A small bevel gearbox on a towed spreader needs a lid for its rear opening. Take the centre of the horizontal shaft as datum. The opening is 92 mm wide and 118 mm high with 12 mm corners, and its centre lies 6 mm above the shaft. Round it runs a machined land 6 mm wide, with four round ears tapped M8 at 55 mm to each side, 56 mm above and 44 mm below the shaft. Inside, a 98 mm gear turns 3 mm from the plane of the land, to one side of the middle. All bearings sit in the case, so the lid carries no shaft load. It must keep grease in and dust and hose water out, and let the case be filled with grease when closed. 600 a year.

With no bearing in it, the lid can be a flat plate. I laser cut it from 5 mm S235, which spares a second casting and its machining.

The gear passes 3 mm behind the land, so the inner face stays flat, with no rib or spigot. The outline follows the land and its four ears, which have a 10 mm radius and 9 mm holes for the M8 screws. Silicone sealant on the land takes up small unevenness, so neither a gasket nor a groove is needed.

Grease goes in through a plug tapped M10 x 1 on the centre line, 30 mm above the shaft. There it opens into free space beside the gear. The fine thread gives five turns in the 5 mm plate. The hole is drilled and tapped after cutting, and the plate is then painted with its thread masked.

CAD program (CadQuery, mm):

```python
"""Case cover. The case is packed with grease through the plug."""

import math

import cadquery as cq

PLATE = 5
CLEAR = {6: 6.6, 8: 9, 10: 11, 12: 12.5, 14: 14.5}  # bolt holes
CASE_WALL = 6
ROOM_W, ROOM_H, ROOM_R, CASE_MID = 92, 118, 12, 6
EARS_Y = 110
EARS_Z = 100
EAR_R = 10
SIDES = (-1, 1)
EARS = [(y * EARS_Y / 2, CASE_MID + z * EARS_Z / 2) for y in SIDES for z in SIDES]


def in_ear_corner(edge):
    c = edge.Center()
    return abs(c.x) < EARS_Y / 2 and min(math.hypot(c.x - x, c.y - y) for x, y in EARS) < EAR_R + 0.01


PLUG_Z = 30

ears = cq.Workplane("XY").pushPoints(EARS).circle(EAR_R).extrude(PLATE)

cover = (
    cq.Workplane("XY")
    .center(0, CASE_MID)
    .rect(ROOM_W + 2 * CASE_WALL, ROOM_H + 2 * CASE_WALL)
    .extrude(PLATE)
    .edges("|Z")
    .fillet(ROOM_R)
    .union(ears)
    .edges("|Z")
    .filter(in_ear_corner)
    .fillet(6)
)

cover = (
    cover.faces(">Z")
    .workplane(origin=(0, 0, PLATE))
    .pushPoints(EARS)
    .hole(CLEAR[8])
    .faces(">Z")
    .workplane(origin=(0, 0, PLATE))
    .pushPoints([(0, PLUG_Z)])
    .hole(10)  # M10 x 1
)

result = cover
```
